Two of these hang a fibre frame in a 19-inch rack; 6,000 a year. The installer screws them on.

Datum: the case's front corner, at half height.
- Rack: M6 holes 17.55 mm out from the case side, 15.875 above and below the datum; the outer edge must lie 26.3 mm out. The rack's opening leaves 10 mm beside the case. Panel height at most 43.65 mm.
- Case side: M3 threads 9 mm back at half height, and 19 mm back, 13.5 above and below. The same three repeat 119 mm further back, for a second position. Screws: M3 x 5, heads 2.4 mm high, with a 0.4 mm toothed washer.
- A cord opening in the case side begins 30 mm back.
- Load on the pair: a 3 kg frame, centred 150 mm behind the front, and 200 N of rearward cable pull.
- It earths the case to the rack.

The ear is an angle of 2 mm steel DC01, made in a progressive die, which 6,000 a year pays for. It is tumbled and powder coated, with bare contact areas for the earth path.

The frame's weight pulls each lower rack screw with 29.4 × 150 / 2 / 31.75 = 69 N. Half the heel's height then bends by 69 × 15.55 / 14.5 = 74 MPa. In 1.5 mm it would be 136 MPa, close to the least yield of this steel. Cable pull presses the ear onto the rail instead.

The leg is 26 mm long and ends before the cord opening. Ear, washer and screw head stack up to 4.8 mm, within the 10 mm beside the case. The ear is 43.5 mm high, 43.64 when coated, so the height needs gauging after the coat.

Slots of 10 by 6.8 mm take up the rack's scatter in width. All holes are symmetrical about half height, so the ear turned over fits the other side.

CAD program (FreeCAD, mm):

```python
"""Rack ear. About the front corner of the case, at half height; turned over, it fits the left side."""

import FreeCAD as App
import Part
from FreeCAD import Vector

T = 1
EAR_T = 2
CORNER = 3
WIDTH = 430
WALL_H = 42.3
HEIGHT = WALL_H + T
SIDE, MID = WIDTH / 2, HEIGHT / 2
EAR_HOLES = [(9, MID), (19, MID - 13.5), (19, MID + 13.5)]
M3_CLEAR = 3.4
RACK_W, RACK_HOLES, EAR_H, EAR_SLOT, EAR_LEG = 482.6, (465.1, 31.75), 43.5, (10, 6.8), 26

reach = RACK_W / 2 - SIDE


def edge_at(shape, *point):
    """The edge whose middle is nearest to the point."""
    return min(shape.Edges, key=lambda e: e.CenterOfMass.distanceToPoint(Vector(*point)))


def slot(x, z):
    """A slot along X, through the front of the ear."""
    length, width = EAR_SLOT
    r = width / 2
    a = length / 2 - r
    outline = Part.Wire([
        Part.LineSegment(Vector(x - a, 0, z - r), Vector(x + a, 0, z - r)).toShape(),
        Part.Arc(Vector(x + a, 0, z - r), Vector(x + a + r, 0, z), Vector(x + a, 0, z + r)).toShape(),
        Part.LineSegment(Vector(x + a, 0, z + r), Vector(x - a, 0, z + r)).toShape(),
        Part.Arc(Vector(x - a, 0, z + r), Vector(x - a - r, 0, z), Vector(x - a, 0, z - r)).toShape(),
    ])
    return Part.Face(outline).extrude(Vector(0, EAR_T, 0))


points = [(0, 0), (reach, 0), (reach, EAR_T), (EAR_T, EAR_T), (EAR_T, EAR_LEG), (0, EAR_LEG), (0, 0)]
profile = Part.makePolygon([Vector(x, y, -EAR_H / 2) for x, y in points])
ear = Part.Face(profile).extrude(Vector(0, 0, EAR_H))
ear = ear.makeFillet(2 * EAR_T, [edge_at(ear, 0, 0, 0)])
ear = ear.makeFillet(EAR_T, [edge_at(ear, EAR_T, EAR_T, 0)])
corners = [
    edge_at(ear, x, y, z)
    for x, y in [(reach, EAR_T / 2), (EAR_T / 2, EAR_LEG)]
    for z in (-EAR_H / 2, EAR_H / 2)
]
ear = ear.makeFillet(CORNER, corners)

slots = [slot(RACK_HOLES[0] / 2 - SIDE, z) for z in (-RACK_HOLES[1] / 2, RACK_HOLES[1] / 2)]
holes = [
    Part.makeCylinder(M3_CLEAR / 2, EAR_T, Vector(0, y, z - MID), Vector(1, 0, 0))
    for y, z in EAR_HOLES
]

result = ear.cut(slots + holes)
Part.show(result)
```
